- Purpose: lets an idler wheel turn on a fixed stub axle, with no care after assembly.
- Datum: the axle's shoulder, 12 mm in diameter.
- Axle: steel sleeve 5.94 mm in diameter, from the shoulder to a 9 mm washer 10.5 mm away.
- Wheel: aluminium, bore 8 H7 with 0.3 mm chamfers, occupying 1.15 to 10.15 mm from the shoulder. It must neither creep off the bush nor rub on shoulder or washer.
- Load: up to 39 N across the axle at mid-wheel; 45 rpm, both directions.
- Surroundings: dry, with dust and grit.
- Yearly need: 4,000.

At 45 rpm and 39 N a plain bearing is enough: 39/(6 × 10.2) is 0.6 MPa. Free-cutting brass C360 runs well on steel at that pressure and turns quickly from bar.

The outside is 8.04 mm, a light press in the wheel's bore. A flange 10 mm across and 1 mm thick stops it at the right depth and takes the rubbing at the shoulder. The other end stands 0.2 mm proud of the wheel, so brass, not the wheel, meets the washer. At 10.2 mm long it has 0.15 mm of play at each end.

The 6 H7 bore leaves 0.06 mm on the sleeve, more than the press fit can close up. Seat and bore are cut in one chucking, so the wheel runs true.

The part in CadQuery (millimetres):

```python
"""Idler bush. Its flange stops it in the wheel, and runs against the axle's shoulder.
z runs from the flange's face toward the washer; with equal play at both ends, z = 0 is 0.15 from the shoulder."""

import cadquery as cq

WHEEL_W = 9
BUSH_D, BUSH_BORE, BUSH_CHAMFER = 8.04, 6, 0.3  # pressed into the wheel
BUSH_FLANGE_D, BUSH_FLANGE_T, BUSH_PROUD = 10, 1, 0.2  # proud: of the wheel's outer face
BUSH_L = BUSH_FLANGE_T + WHEEL_W + BUSH_PROUD

bush = (
    cq.Workplane("XY")
    .circle(BUSH_FLANGE_D / 2)
    .extrude(BUSH_FLANGE_T)
    .faces(">Z")
    .workplane()
    .circle(BUSH_D / 2)
    .extrude(BUSH_L - BUSH_FLANGE_T)
    .faces(">Z")
    .workplane()
    .hole(BUSH_BORE)
)
bush = bush.faces("<Z").edges().chamfer(BUSH_CHAMFER)
bush = bush.faces(">Z").edges(cq.selectors.RadiusNthSelector(-1)).chamfer(BUSH_CHAMFER)

result = bush
```
